Four small posts stand at the edges of a carrier's floor plate, and each ties three things together. That makes 800 a year, all alike.

Take the plate's vertical edge as x = 0, outward positive, and the floor as z = 0. The plate lies from z = 25 to 33, and the post is welded to it.
- A thin outer side sheet has its inner face at x = 4. It is held by M4 screws from outside at z = 70 and 140.
- An electronics shelf rests on the post at z = 180. Two M4 screws enter from above at x = -22, 20 mm apart along the carrier.

The shelf and its units weigh about 50 N, shared with other supports. The side sheet gets leaned on and bumped by knees. Nobody can reach behind the post with a spanner once the body is closed.

An angle does all of this: an upright for the side sheet and a tab on top for the shelf. I laser-cut it from 4 mm S235, 40 mm wide, and bend it once.

The thickness comes from two places. The side sheet lies 4 mm outside the plate's edge, so a 4 mm upright set against that edge backs the sheet with no packing. It also gives each M4 thread 5.7 turns, so all four screws go in from the open side without nuts.

The upright starts at z = 25 and overlaps the full 8 mm of the plate's edge, which locates it for welding. The tab points inward to x = -36, with its top at z = 180.

The shape is symmetrical about its middle, so one part fits all four places. It is coated with the frame after welding, with the threads masked.

CAD program (build123d, mm):

```python
"""Post."""

from build123d import *

SIDES = (-1, 1)  # left, right
Z = Vector(0, 0, 1)
HALF_W = 300
BOTTOM = 25
PANEL_T = 2
WALL_T = 4
BASE_X = HALF_W - PANEL_T - WALL_T
SHELF_Z = 180
POST_Y, POST_W, POST_TAB, POST_SCREW_X, PANEL_SCREW_Z = 310, 40, 40, 272, (70, 140)
POST_SCREWS = [(s * POST_SCREW_X, POST_Y + v * 10) for s in SIDES for v in SIDES]


def beside(points, by):
    """The line that runs parallel to a polyline, on its left."""
    ways = [(Vector(*b) - Vector(*a)).normalized() for a, b in zip(points, points[1:])]
    lefts = [Z.cross(way) for way in (ways[0], *ways, ways[-1])]
    return [tuple(Vector(*p) + (a + b) * by / (1 + a.dot(b)))[:2] for p, a, b in zip(points, lefts, lefts[1:])]


def outline(points, plane=Plane.XY):
    """A face through corners (x, y), or (x, y, radius) where they are rounded."""
    area = sum(a[0] * b[1] - a[1] * b[0] for a, b in zip(points, [*points[1:], points[0]]))
    with BuildSketch(plane) as sketch:
        Polygon(*[p[:2] for p in points[:: 1 if area > 0 else -1]], align=None)
        for x, y, radius in (p for p in points if len(p) == 3):
            fillet(sketch.vertices().sort_by_distance((x, y, 0))[0], radius)
    return sketch.sketch


def folded(points, thickness, radius, plane=Plane.XY):
    """The section of a bent sheet: points follow one face, and the metal lies on their left."""
    one, other = list(points), beside(points, thickness)
    for k in range(1, len(points) - 1):
        a, b, c = (Vector(*p) for p in points[k - 1 : k + 2])
        turns_left = (b - a).cross(c - b).Z > 0
        one[k], other[k] = (*one[k], radius + thickness * turns_left), (*other[k], radius + thickness * (not turns_left))
    return outline(one + other[::-1], plane)


def holes(points, diameter, plane=Plane.XY, depth=None):
    with Locations(*[plane.location * Pos(x, y) for x, y in points]):
        Hole(diameter / 2, depth)


with BuildPart() as post:
    extrude(folded([(WALL_T, BOTTOM), (WALL_T, SHELF_Z), (WALL_T - POST_TAB, SHELF_Z)], WALL_T, WALL_T, Plane.XZ), POST_W / 2, both=True)
    holes([(0, z) for z in PANEL_SCREW_Z], 4, Plane.YZ)
    holes([(x - BASE_X, y - POST_Y) for x, y in POST_SCREWS if x > 0], 4, Plane.XY.offset(SHELF_Z))

result = post.part
```
